The hub is the turning outside of a motorised wheel: it carries the tyre, houses the motor and shows its face to the buyer.

Datum is the tyre's middle, outward positive. The solid rubber tyre is 44 mm wide with a 121 mm bore, stretched on from the inboard side. Its bore can be moulded to match your rim. A steel rotor ring, 115 mm outside, is glued in from -10.5 to 16.5. A 6002 bearing, 32 x 9 mm, sits from 21.5 to 30.5, and its outer ring turns with the wheel. A 4 mm cover closes the inboard face at -22, with a spigot of 114.96 mm, 3 mm long, and six M4 x 12 countersunk screws on a radius of 62.5 mm. The stator's coils reach out to 20.5.

Beyond 27 the hub passes a fender opening of 126 mm.

Loads: 1,840 N on the tyre, 15 N m, and kerb knocks on the face. Wet grit is normal. Yearly need: 200,000.

One A380 die-casting makes rim, face and bearing boss together, and only the fits and threads are machined. The ring's seat is turned to 115.06 mm, which leaves 0.03 mm all round for glue and also takes the cover's spigot. The bearing's seat is 31.98 mm, a press fit, because a turning ring would creep in a loose one.

The rim's radius is 61 mm at the inboard edge, so it stretches the tyre by 1 mm on the diameter. That leaves only 3.5 mm of metal over the ring's seat, too little for an M4 thread. The screws therefore get six lugs of 8.4 mm that stand out of the rim. They also key the tyre: 15 N m / 62.5 mm / 6 is 40 N per lug. A flange of 68 mm radius holds the tyre on the outboard side.

The face is a raised cone with six ribs behind it. Its flat front is 4 mm thick, and its flank thins from 3.9 mm at the foot to 3.3 mm near the front. Its star recess is 1.5 mm deep and leaves 2.5 mm. The cone stays within a radius of 60 mm, so it passes the fender.

CAD program (build123d, mm):

```python
"""Hub."""

import math
from build123d import *

def slope(degrees):
    return math.tan(math.radians(degrees))


def polar(radius, degrees, centre=(0, 0)):
    return centre[0] + radius * math.cos(math.radians(degrees)), centre[1] + radius * math.sin(math.radians(degrees))


TYRE_W = 44
DRAFT = 1
STOCK = 0.5
TAP_DRILL = {3: 2.5, 4: 3.3, 8: 6.8}
RIM_R, RIM_FLANGE_R, RIM_FLANGE_T, FACE_R, FACE_FOOT_R, FACE_Z, FACE_T = 61, 68, 2.5, 53, 60, 36, 4
STAR_R, STAR_CORE, STAR_DEEP, ARMS = 48, 18, 1.5, 6
LUG_R, LUG_D, LUGS = 62.5, 8.4, 6
RING_OD = 115
RING_Z = (-10.5, 16.5)
OUTER_BEARING, OUTER_BEARING_Z = (15, 20.4, 32, 9), 21.5  # 6002: bore, inner ring, outside, width
BEARING_GRIP = 0.02


def beside(points, by, closed=False):
    """The points moved `by` to the left of the line through them."""
    out = []
    for k, p in enumerate(map(Vector, points)):
        ways = [(Vector(points[(i + 1) % len(points)]) - Vector(points[i])).normalized() for i in (k - 1, k) if closed or 0 <= i < len(points) - 1]
        mean = (ways[0] + ways[-1]).normalized()
        q = p + Vector(-mean.Y, mean.X) * by / mean.dot(ways[0])
        out.append((q.X, q.Y))
    return out


def outline(runs, inset=0, z=0, corner=0):
    """A closed wire of lines and curves at height z, drawn in by `inset`; its corners are rounded over the length `corner`."""
    points, edges = beside([p for run in runs for p in run[:-1]], inset, closed=True), []
    points = [Vector(*p, z) for p in points + points[:1]]
    for run in runs:
        own, points = points[:len(run)], points[len(run) - 1:]
        edges.append(Edge.make_line(*own) if len(run) == 2 else Edge.make_spline(own))
    if corner:
        edges = [e.trim(corner / e.length, 1 - corner / e.length) for e in edges]
        edges = [e for a, b in zip(edges, edges[1:] + edges[:1]) for e in (a, Edge.make_spline([a @ 1, b @ 0], [a % 1, b % 0]))]
    return Wire(edges)


def slab(runs, *levels):
    """A solid through an outline at levels (z, inset)."""
    return Solid.make_loft([outline(runs, inset, z) for z, inset in levels], ruled=True)


def between(one, other):
    """The outline of the band between two curves."""
    return [one, [one[-1], other[-1]], other[::-1], [other[0], one[0]]]


def stripe(points, width):
    return between(beside(points, -width / 2), beside(points, width / 2))


def posts(points, d, tip, root, draft=DRAFT, mode=Mode.ADD):
    """Adds round bosses, or cuts cored holes: d across at the height `tip`, and widening toward `root`."""
    wide = d / 2 + abs(root - tip) * slope(draft)
    with Locations([(x, y, (tip + root) / 2) for x, y in points]):
        Cone(*((d / 2, wide) if tip < root else (wide, d / 2)), abs(root - tip), mode=mode)


def holes(points, d, z0, z1, mode=Mode.SUBTRACT):
    """Cuts straight holes from z0 to z1, or adds their pins to a tool."""
    with Locations([(x, y, (z0 + z1) / 2) for x, y in points]):
        Cylinder(d / 2, abs(z1 - z0), mode=mode)


def rib(a, b, thick, tip, root, draft=DRAFT):
    """A rib from a to b, so thick at the height `tip`, and widening toward `root`."""
    runs = stripe([a, b], thick)
    return slab(runs, (tip, 0), (root, -abs(root - tip) * slope(draft)))


def turned(profile, axis=Axis.Z, mode=Mode.ADD):
    """Adds a closed profile revolved: (radius, z) about z, or (x, radius) about x. A third number rounds its corner."""
    with BuildSketch(Plane.XZ) as section:
        Polygon(*[corner[:2] for corner in profile], align=None)
        for u, v, radius in (corner for corner in profile if len(corner) == 3):
            fillet(section.vertices().sort_by_distance((u, v, 0))[0], radius)
    revolve(section.sketch, axis, mode=mode)


def lugs():
    return [polar(LUG_R, 360 * (k + 0.5) / LUGS) for k in range(LUGS)]


def hub_casting():
    side, inside, seat, bearing = TYRE_W / 2, FACE_Z - FACE_T, RING_OD / 2, OUTER_BEARING[2] / 2
    shoulder = OUTER_BEARING_Z + OUTER_BEARING[3]
    with BuildPart() as hub:
        turned([(0, FACE_Z), (FACE_R - 1, FACE_Z), (FACE_R + 0.4, FACE_Z - 0.8), (FACE_FOOT_R, side + RIM_FLANGE_T, 1.5), (RIM_FLANGE_R, side + RIM_FLANGE_T), (RIM_FLANGE_R, side),
                (RIM_R + 0.7, side), (RIM_R, -side), (seat - 0.3, -side), (seat - 1.1, side + 1), (FACE_R - 1.5, inside, 1.5), (bearing + 4.4, inside, 1.5), (bearing + 4, OUTER_BEARING_Z),
                (bearing - 0.3, OUTER_BEARING_Z), (bearing - 0.6, shoulder - STOCK), (bearing - 2.5, shoulder - STOCK), (bearing - 2.7, inside), (0, inside)])
        with BuildPart():  # lugs for the cover's screws, which also key the tyre
            posts(lugs(), LUG_D, -side, side + 1, DRAFT / 2)
        with PolarLocations(0, ARMS, 30):
            add(rib((bearing + 2, 0), (FACE_R + 1.5, 0), 2, inside - 4, inside + 0.5, 3))
        with BuildSketch(Plane.XY.offset(FACE_Z)) as star:
            Circle(STAR_R)
            with PolarLocations(0, ARMS, 30):
                Polygon((STAR_CORE - 3.5, -2.6), (STAR_R + 2, -14), (STAR_R + 2, 14), (STAR_CORE - 3.5, 2.6), align=None, mode=Mode.SUBTRACT)
            fillet([v for v in star.vertices() if len(star.edges().filter_by(lambda e: v in e.vertices()).filter_by(GeomType.LINE))], 2.8)
        extrude(amount=-STAR_DEEP, mode=Mode.SUBTRACT)
    return hub.part


side, seat, bearing = TYRE_W / 2, RING_OD / 2 + 0.03, (OUTER_BEARING[2] - BEARING_GRIP) / 2
shoulder = OUTER_BEARING_Z + OUTER_BEARING[3]
with BuildPart() as hub:
    add(hub_casting())
    turned([(0, -side), (seat + 0.5, -side), (seat, 0.5 - side), (seat, RING_Z[1]), (0, RING_Z[1])], mode=Mode.SUBTRACT)
    turned([(0, OUTER_BEARING_Z), (bearing + 0.5, OUTER_BEARING_Z), (bearing, OUTER_BEARING_Z + 0.5), (bearing, shoulder), (0, shoulder)], mode=Mode.SUBTRACT)
    holes(lugs(), 4, -side, 10 - side)
    holes(lugs(), TAP_DRILL[4], -side, 12.5 - side)

result = hub.part
```
